We need the fixed axle that a small motor's rotor spins on, 300,000 a year. Heights are from the outer face of the can's floor.

- Floor: 1.0 mm steel with a Ø1.97 hole; the axle is held here.
- Cover: a blind pit Ø2.05, its bottom at 36.2.
- Rotor: plastic bore Ø2.1, running from 9.0 to 25.3, at 500 to 600 rpm.
- A coil spring round the axle, Ø2.7 inside and Ø3.2 outside, pushes the rotor toward the cover with 0.6 N. Its lower end must rest at 1.8.

If the output jams, the rotor's pinion pushes sideways with 8 N at height 24.6. The rotor has only 0.4 mm of air round it. The axle is oiled once and goes in straight from the open end.

The axle must stay straight, wear little and stop at the right depth. It is Ø2.0 in 100Cr6, headed from wire, hardened and ground.

It is 36.3 mm long, so its tip enters the cover's pit with 0.05 mm left below the bottom. That second support matters: held in the floor alone, 8 N at a lever of 23.6 mm would bend it by 8 × 23.6³ / (3 × 210,000 × 0.785) = 0.2 mm at the pinion, and tilt the rotor in its 0.4 mm of air.

An upset collar, Ø3.6 × 0.8, does two jobs. It stands on the floor and sets the depth of pressing, and its top at 1.8 is the spring's seat, wider than the Ø3.2 coil. In the 1.97 hole the pin is 0.03 tight. Chamfers of 0.15 at both ends lead it into the hole and the pit; the lower one stands just outside the floor.

The part in build123d (millimetres):

```python
"""Centre pin. z = 0 is its lower end, 0.15 below the outer face of the can's floor."""

from build123d import *

SHEET = 1.0
TIP_PLAY = 0.05
COVER_Z = 35.6
COLLAR_D = 3.6
COLLAR_H = 0.8
PIN_D = 2.0
PIN_CHAMFER = 0.15
DIMPLE_H = 0.6
PIN_TOP = COVER_Z + DIMPLE_H - TIP_PLAY
UP = (Align.CENTER, Align.CENTER, Align.MIN)
length = PIN_CHAMFER + PIN_TOP
collar_d = COLLAR_D
collar_h = COLLAR_H

with BuildPart() as pin:
    Cylinder(PIN_D / 2, length, align=UP)
    chamfer(pin.edges().filter_by(GeomType.CIRCLE), PIN_CHAMFER)
    with Locations((0, 0, PIN_CHAMFER + SHEET)):
        Cylinder(collar_d / 2, collar_h, align=UP)

result = pin.part
```
